Between sessions a 24 kg walking exoskeleton hangs from its stand by a docking block behind the pelvis. This part closes the back of the pelvis frame and carries that block. Positions are (across, up) in mm from the middle of the pelvis beam.

- Frame: 176 mm wide, from −126 to 74 up, corners of 8 mm. M5 threads at (±79, −114), (±79, −82) and (±62, 68). Its opening, 140 by 176 mm, holds electronics.
- Docking block: from −94 to −36 up, held by M5 screws from behind at (±31.5, −85) and (±31.5, −45), which reach 5 mm past its face.
- Two M6 clamping levers pass through to the frame at (±79, −25). They hold the rails that set the hips' width. The rails' 5 mm stop pins travel across the opening at that height, from 14.5 to 67.5 mm either side of the middle, and end 1 mm short of this part.
- Load: with one leg forward, the machine's centre of mass hangs about 140 mm ahead.
- Hands touch the edges. 40 a year.

Hanging, the machine turns the docking block with 24 × 9.81 × 0.14 = 33 N m, and the plate must pass this to the frame round the opening. I cut it to the frame's outline, 176 by 200 mm, so that it also covers the electronics.

It is 6 mm thick, which gives the dock's four M5 screws full use of their 5 mm reach. The weakest section above the dock runs through the levers' holes: 163 mm wide, with a modulus of 163 × 6² / 6 = 978 mm³, so the stress is 34 N/mm². That is small for 7075, which also holds the short threads well.

I leave the plate closed above the dock. Nothing needs to pass through it there, and a window of 44 by 22 mm would let fingers reach the wiring. When the hips are set wider, the rails' stop pins would pass its side edges with 1 mm to spare and could nip a fingertip.

The outline is laser-cut. The holes are drilled in a jig: 5.5 mm for the frame's screws, 6.6 mm for the levers. Tumbling takes the edges off before anodising.

CAD program (CadQuery, mm):

```python
"""Rear plate."""

import cadquery as cq

CLEAR = {3: 3.4, 4: 4.5, 5: 5.5, 6: 6.6, 8: 9}  # ISO 273 medium


def grid(xs, ys):
    return [(x, y) for x in xs for y in ys]


def both(size):
    return -size, size


PELVIS_HALF = 88
PELVIS_TOP = 74
PELVIS_BOTTOM = -126
PELVIS_CORNER = 8
RAIL_OFFSET = 25
PELVIS_SCREWS = grid(both(79), (-114, -82)) + grid(both(62), (68,))
WIDTH_CLAMP = (79, -RAIL_OFFSET)
REAR_PLATE_T = 6
DOCK_SCREWS = grid(both(31.5), (-85, -45))

clamps = grid(both(WIDTH_CLAMP[0]), WIDTH_CLAMP[1:])
# No window: it keeps fingers from the wiring and the rails' stop pins.
result = (
    cq.Workplane("XY")
    .center(0, (PELVIS_BOTTOM + PELVIS_TOP) / 2)
    .rect(2 * PELVIS_HALF, PELVIS_TOP - PELVIS_BOTTOM)
    .extrude(REAR_PLATE_T)
    .edges("|Z")
    .fillet(PELVIS_CORNER)
)
for points, d in [(PELVIS_SCREWS, CLEAR[5]), (clamps, CLEAR[6]), (DOCK_SCREWS, 5)]:
    holes = cq.Workplane("XY").pushPoints(points).circle(d / 2).extrude(REAR_PLATE_T)
    result = result.cut(holes)
```
